One side of a tilting sewer camera hangs on this hollow pivot, which also lets the leads in. Five a year.

Distances run along the tilt axis from the camera's centre:
- 62 to 82 mm: 15 mm socket in the camera housing, M4 set screw at 67.
- 83 to 88: 15.1 mm bore in the yoke arm.
- 88 to 93: 6802 bearing, 15 mm bore.
- 93 to 110: dry chamber in the arm, where two 2 mm leads arrive.
- 111 to 116: arm cover, 15.1 mm bore.
- 119 to 141: 15 mm socket in the laser carrier, M4 set screw at 133, put in from the wet side with thread sealant.

From the chamber the leads go to the camera; four thin laser wires run from camera to carrier. Water must stay out at every gap between these parts. The camera tilts 120°. Allow a 200 N knock on the lasers, at 148 mm.

A 15 mm shaft has to be pivot, cable duct and seal carrier at once. I turn it from 304 in two chuckings, 79 mm long with a 9 mm bore.

Four grooves for 1.5 mm O-rings lie at 78.5, 85.5, 113.3 and 123 mm, one in each bore that meets water. The bearing seat is drawn at 15.01 mm and finished to 15.001 to 15.009, against 14.96 elsewhere, and a 17.4 mm collar beside it locates the shaft endways. Milled flats at 67 and 133 mm take the set screws, so camera and lasers turn together.

The leads enter through a window 6 mm wide and 9 long in the dry chamber. There a 200 N knock gives about 54 MPa. The weakest section is the groove at 85.5 mm, beside the bearing: 200 N acting 57.5 mm outside the bearing gives 11.5 N m, and on 150 mm³ that is 77 MPa, against a yield of 205.

Tilting works the leads against the window's edges, and sharp ones would cut into them, so they are rounded to 0.5 mm, inside and out. The window starts 1 mm clear of the collar. At 13 mm long it would run into the collar, leave 0.5 mm of metal beside the bearing and allow a rounding of only 0.2 on the rim there; 9 mm is enough for two 2 mm leads.

The part in FreeCAD (millimetres):

```python
"""Cable trunnion."""

import FreeCAD as App
import Part
from FreeCAD import Vector

Z = Vector(0, 0, 1)
LEAD_IN, SLIP, TIGHT = 0.5, 0.04, 0.01  # TIGHT: bearing seat, to be finished to ISO 286 k5, 15.001 to 15.009
ARM_FLOOR = 93
TRUNNION_D = 15
TRUNNION_BORE = 9
TRUNNION_X = (61, 140)
TRUNNION_RINGS = (78.5, 85.5, 113.3, 123)
TRUNNION_FLATS = (67, 133)
WORM_X = 101.5
WORM_FACE = 10
WINDOW_Z, WINDOW_ROUND = (97.5, 106.5), 0.5  # the window for the leads starts 1 mm clear of the collar


def turned(corners):
    """Revolves (r, z) about Z."""
    points = [Vector(x, 0, z) for x, z in corners]
    profile = Part.Face(Part.makePolygon(points + points[:1]))
    return profile.revolve(Vector(0, 0, 0), Z, 360)


def ring_groove(d, z, cord):
    """An O-ring's groove in a shaft, ISO 3601."""
    width, depth = {1.5: (2, 1.15), 2: (2.65, 1.55)}[cord]
    base = Vector(0, 0, z - width / 2)
    return Part.makeCylinder(d / 2 + 1, width, base).cut(Part.makeCylinder(d / 2 - depth, width, base))


(start, end), r, bore, seat_r = TRUNNION_X, (TRUNNION_D - SLIP) / 2, TRUNNION_BORE / 2, (TRUNNION_D + TIGHT) / 2
shoulder = WORM_X - WORM_FACE / 2
p = turned([
    (bore, start + LEAD_IN), (bore + LEAD_IN, start),
    (r - LEAD_IN, start), (r, start + LEAD_IN),
    (r, ARM_FLOOR - 5.5), (seat_r, ARM_FLOOR - 5), (seat_r, ARM_FLOOR),
    (8.7, ARM_FLOOR), (8.7, shoulder), (r, shoulder),
    (r, end - LEAD_IN), (r - LEAD_IN, end),
    (bore + LEAD_IN, end), (bore, end - LEAD_IN),
])
for z in TRUNNION_RINGS:
    p = p.cut(ring_groove(TRUNNION_D, z, 1.5))
for z in TRUNNION_FLATS:
    p = p.cut(Part.makeBox(2 * r, 1.8, 6, Vector(-r, r - 0.8, z - 3)))

window = Part.makeBox(6, 10, WINDOW_Z[1] - WINDOW_Z[0], Vector(-3, -10, WINDOW_Z[0]))
window = window.makeFillet(2.5, [e for e in window.Edges if e.BoundBox.YLength > 9.9])
p = p.cut(window)
rims = [
    e for e in p.Edges
    if e.CenterOfMass.y < -1
    and WINDOW_Z[0] - 0.1 < e.CenterOfMass.z < WINDOW_Z[1] + 0.1
    and max(e.BoundBox.XLength, e.BoundBox.ZLength) > 0.01
]
p = p.makeFillet(WINDOW_ROUND, rims)  # inside and out: tilting works the leads against them

result = p
Part.show(result)
```
